- The round wall of a chamber in which an electric motor, 100 mm across, runs in helium.
- It is clamped between two plates 84 mm apart.
- Each plate has a rim, 103.94 mm across and 9 mm long, that enters the can. Half-way along the rim is a rubber ring of 2.5 mm cord, 105 mm across before it is squeezed.
- Eight M6 screws join the plates outside the can; the room inside them is 118 mm across.
- Pressure: 27 bar inside, with a factor of at least 1.5 against yield.
- In view on a clean-room machine, and wiped with solvent.
- 300 a year.

The plates seal on the can's bore, so the bore has to be round, smooth and hard to scratch, while the length needs no fine tolerance. I turn and bore it from 304 tube, 104 mm inside, 110 mm outside and 84 mm long.

The 3 mm wall carries 2.7 × 53.5 / 3 = 48 MPa, a quarter of the steel's 205 MPa yield. Aluminium would carry it too and save about 0.4 kg. I choose steel because its bare surface serves both as seal face and as finish, with no coating to damage. The outside clears the screws by 4 mm.

Each mouth opens by 1 mm a side in a 30° cone, to 106 mm. That swallows the 105 mm rubber ring and squeezes it gradually, so the edge doesn't cut it. Both ends are alike, and the can fits either way round.

The part in OpenSCAD (millimetres):

```openscad
// Motor can.

$fn = 192;

LEAD_ANGLE = 30;
CAN_D = 110;
CAN_BORE = 104;
CAN_Y = 56;
END_Y = 140;

// Revolves a half section of (diameter, z) points.
module turned(points) {
    rotate_extrude()
        polygon([for (p = points) [p[0] / 2, p[1]]]);
}

// A tube with a lead-in at each end of its bore.
module make_tube(outside, inside, length, size = 1, angle = LEAD_ANGLE) {
    root = size / tan(angle);
    turned([
        [inside + 2 * size, 0],
        [outside, 0],
        [outside, length],
        [inside + 2 * size, length],
        [inside, length - root],
        [inside, root]
    ]);
}

make_tube(CAN_D, CAN_BORE, END_Y - CAN_Y);
```
